This part is the front of a driverless truck's sensor head and holds two cameras.

Sizes are in mm, down from the roof plate's underside and back from its front edge.

- The roof is 141 wide; the nose hangs under it, permanently joined.
- The rear housing's legs, 141 apart inside, begin 70 back and take the nose between them.
- The front camera looks level, on an axis 30 down. It is fixed to the left wall by two M4 screws, 19 back and 6.5 above and below the axis.
- The depth camera looks forward and down past the nose. Its tilt axis is 99 down and 39 back, with two M4 screws in the right wall, 20 either side of that axis; they are straight above and below it when the camera looks level. Its nominal tilt is 40° and must be adjustable by 10° both ways.

Indoor use, light loads, 400 a year.

Both cameras need side walls to be screwed to, and only the upper one needs a front. So the nose is a U of 3 mm DC01, 141 mm wide, whose front wall is just 60 mm high while its cheeks hang down to about 137 mm. The depth camera looks out under the front wall.

The cheeks run 83 mm back, which gives 13 mm of overlap inside the rear housing for welding. Their lower corners are rounded, since they hang free.

A 68 x 8 mm slot and a 14 mm hole open the front wall at the upper camera's height. That camera has two plain 4.5 mm holes in the left cheek.

For the tilt, two arc slots of 20 mm radius let the M4 screws swing from 30° up to 50° down, so 40° has its 10° each way. They are cut through both cheeks. All openings are laser cut in the flat before the two bends.

CAD program (FreeCAD, mm):

```python
"""Head nose.

Placed as on the truck: z up, y toward the rear, x to the right as seen from the front.
The roof plate's underside is at z = 2021 and its front edge at y = -315.
"""

import math

import FreeCAD as App
import Part
from FreeCAD import Vector

COLUMN_X = 77
COLUMN_T = 3
SHEET_PLAY = 0.5  # a side, between the rear housing and the column that it slides into; the nose has no play in the housing
HEAD_X = COLUMN_X - COLUMN_T - SHEET_PLAY
NOSE_Y = -315
NOSE_Z = 1961
ROOF_Z = 2021
NOSE_X = HEAD_X - COLUMN_T
CAMERA_AT = (-296, 1991)
TILT_AT = (-276, 1922)
TILT_ARM = 20
CAMERA_HOLES = (-6.5, 6.5)
PASSES = {3: 3.4, 4: 4.5, 5: 5.5, 6: 6.6, 8: 9, 10: 11, 12: 13.5, 16: 17.5}


def rounded(shape, radius, middles):
    """The shape with the edges that have these midpoints rounded."""
    edges = [e for e in shape.Edges if any((e.CenterOfMass - Vector(*m)).Length < 0.01 for m in middles)]
    return shape.makeFillet(radius, edges)


def arc_slot(centre, arm, start, end, width):
    """A slot along an arc about (y, z), through both legs."""
    def at(radius, degrees, past=0):
        a = math.radians(degrees)
        return Vector(-NOSE_X,
                      centre[0] + radius * math.cos(a) - past * math.sin(a),
                      centre[1] + radius * math.sin(a) + past * math.cos(a))

    r = width / 2
    middle = (start + end) / 2
    wire = Part.Wire([
        Part.Arc(at(arm + r, start), at(arm + r, middle), at(arm + r, end)).toShape(),
        Part.Arc(at(arm + r, end), at(arm, end, r), at(arm - r, end)).toShape(),
        Part.Arc(at(arm - r, end), at(arm - r, middle), at(arm - r, start)).toShape(),
        Part.Arc(at(arm - r, start), at(arm, start, -r), at(arm + r, start)).toShape(),
    ])
    return Part.Face(wire).extrude(Vector(2 * NOSE_X, 0, 0))


def straight_slot(length, width, z):
    """A slot along x through the web, length over all."""
    r = width / 2
    x = length / 2 - r
    a, b = Vector(-x, NOSE_Y, z - r), Vector(x, NOSE_Y, z - r)
    c, d = Vector(x, NOSE_Y, z + r), Vector(-x, NOSE_Y, z + r)
    wire = Part.Wire([
        Part.LineSegment(a, b).toShape(),
        Part.Arc(b, Vector(x + r, NOSE_Y, z), c).toShape(),
        Part.LineSegment(c, d).toShape(),
        Part.Arc(d, Vector(-x - r, NOSE_Y, z), a).toShape(),
    ])
    return Part.Face(wire).extrude(Vector(0, COLUMN_T, 0))


# the side's outline, across the full width
side = [(NOSE_Y, ROOF_Z), (NOSE_Y, NOSE_Z), (-301, NOSE_Z), (-301, 1900), (-272, 1884), (-244, 1894), (-232, 1950), (-232, ROOF_Z)]
points = [Vector(-NOSE_X, y, z) for y, z in side]
nose = Part.Face(Part.makePolygon(points + points[:1])).extrude(Vector(2 * NOSE_X, 0, 0))
nose = rounded(nose, 10, [(0, -301, 1900)])
nose = rounded(nose, 12, [(0, -272, 1884), (0, -244, 1894)])

# bent sheet: a web in front and two legs, with an inside radius of COLUMN_T
nose = rounded(nose, 2 * COLUMN_T, [(s * NOSE_X, NOSE_Y, (NOSE_Z + ROOF_Z) / 2) for s in (-1, 1)])
inner_x = NOSE_X - COLUMN_T
inner_y = NOSE_Y + COLUMN_T
inside = Part.makeBox(2 * inner_x, 100, 200, Vector(-inner_x, inner_y, 1850))
inside = rounded(inside, COLUMN_T, [(s * inner_x, inner_y, 1950) for s in (-1, 1)])
nose = nose.cut(inside)

for start in (60, 240):  # the depth camera's tilt is set in two arcs
    nose = nose.cut(arc_slot(TILT_AT, TILT_ARM, start, start + 80, PASSES[4]))

nose = nose.cut(straight_slot(68, 8, CAMERA_AT[1]))
nose = nose.cut(Part.makeCylinder(7, COLUMN_T, Vector(-28, NOSE_Y, CAMERA_AT[1]), Vector(0, 1, 0)))

for v in CAMERA_HOLES:
    start = Vector(-NOSE_X, CAMERA_AT[0], CAMERA_AT[1] + v)
    nose = nose.cut(Part.makeCylinder(PASSES[4] / 2, COLUMN_T, start, Vector(1, 0, 0)))

result = nose.removeSplitter()
Part.show(result)
```
